An elbow joint needs a small moving stop. It sits on the outer face of the forearm's aluminium bracket and meets a steel lug at each end of the travel.

Use the elbow axis and that face as datum, with 0° through your part's middle. The bracket and the reducer behind it offer M8 screws at radius 85 mm, ±15°, and 8 mm pin holes at radius 88 mm, ±5°. A hub of radius 60 mm turns inside. An arm plate sweeps past 16.1 mm above the face. The lugs hang from it down to 6.6 mm above the face; their steel lands span radii of 77 to 91 mm and must be met at ±26°. Rubber pads at radii of 66 to 76 mm touch first.

Each land can push with 20.5 kN at radius 84 mm. We need 24 a year.

A sector of plate does this job: radii of 66 to 98 mm, ±26°, 12.7 mm thick. It clears the hub by 6 mm and the arm plate by 3.4 mm, and covers both pads and lands. Laser cutting gives the outline; holes are drilled and reamed after.

Its thickness overlaps the lugs by 6.1 mm, so each land takes 20,500 / (14 × 6.1) = 240 MPa. S235 would yield; S355 has a factor of about 1.5.

The screw heads sink 8.2 mm, out of the arm's way. Between each end face and its counterbore 9.2 mm of metal remains: 20,500 / (2 × 9.2 × 8.2) = 136 MPa in shear, against about 205.

Screw friction alone would let the dog slip, so two pressed 8 mm pins carry the load. The worse one sees about 14.7 kN, or 292 MPa, which calls for hardened pins.

CAD program (build123d, mm):

```python
"""Stop dog."""

import math
from types import SimpleNamespace as Sizes
from build123d import *

NIP = 0.02  # taken off a bore that a bearing or dowel is pressed into
LEAD = 0.5  # lead-in chamfer
CLEAR = {3: 3.4, 4: 4.5, 5: 5.5, 6: 6.6, 8: 9}
SPOT = {3: 6.5, 4: 8, 5: 10, 6: 11, 8: 14}  # counterbores
CHEEK_GAP = 59
ARM_PCD = 84
DOG_HALF = 26
DOG_FROM = 66
DOG_TO = 98
DOG_T = 12.7
DOG_DOWEL_D = 8
DOG_DOWEL_R = 88
DOG_DOWEL_ANGLE = 5
JOINT_GEAR = Sizes(d=186, w=CHEEK_GAP, pilot=154, ends=(-3, 62), pcd=170, room=146, carrier=120, faces=(-4, 63), out_pcd=ARM_PCD, crank=34, ratio=161, notch=24)
DOWN = (Align.CENTER, Align.CENTER, Align.MAX)
OVER = Rot(180, 0, 0)


def polar(r, angle, centre=(0, 0)):
    return centre[0] + r * math.cos(math.radians(angle)), centre[1] + r * math.sin(math.radians(angle))


def on(points, z=0, under=False):
    """Places on a face at height z; each looks out of the face."""
    return [Pos(x, y, z) * OVER if under else Pos(x, y, z) for x, y in points]


def bore(places, d, depth, lead=0):
    with Locations(*places):
        Cylinder(d / 2, depth, align=DOWN, mode=Mode.SUBTRACT)
        if lead:
            Cone(d / 2, d / 2 + lead, lead, align=DOWN, mode=Mode.SUBTRACT)


def counterbore(places, m, depth, sink):
    bore(places, CLEAR[m], depth)
    bore(places, SPOT[m], sink)


DOG_SCREWS = [polar(JOINT_GEAR.pcd / 2, side * 15) for side in (-1, 1)]
DOG_DOWELS = [polar(DOG_DOWEL_R, side * DOG_DOWEL_ANGLE) for side in (-1, 1)]
DOG_SINK = 8.2

with BuildPart() as dog:
    with BuildSketch(Plane.XZ.rotated((0, 0, -DOG_HALF))):
        with Locations((DOG_FROM, 0)):
            Rectangle(DOG_TO - DOG_FROM, DOG_T, align=Align.MIN)
    revolve(axis=Axis.Z, revolution_arc=2 * DOG_HALF)
    counterbore(on(DOG_SCREWS, DOG_T), 8, DOG_T, DOG_SINK)
    bore(on(DOG_DOWELS, DOG_T), DOG_DOWEL_D - NIP, DOG_T, LEAD)

result = dog.part
```
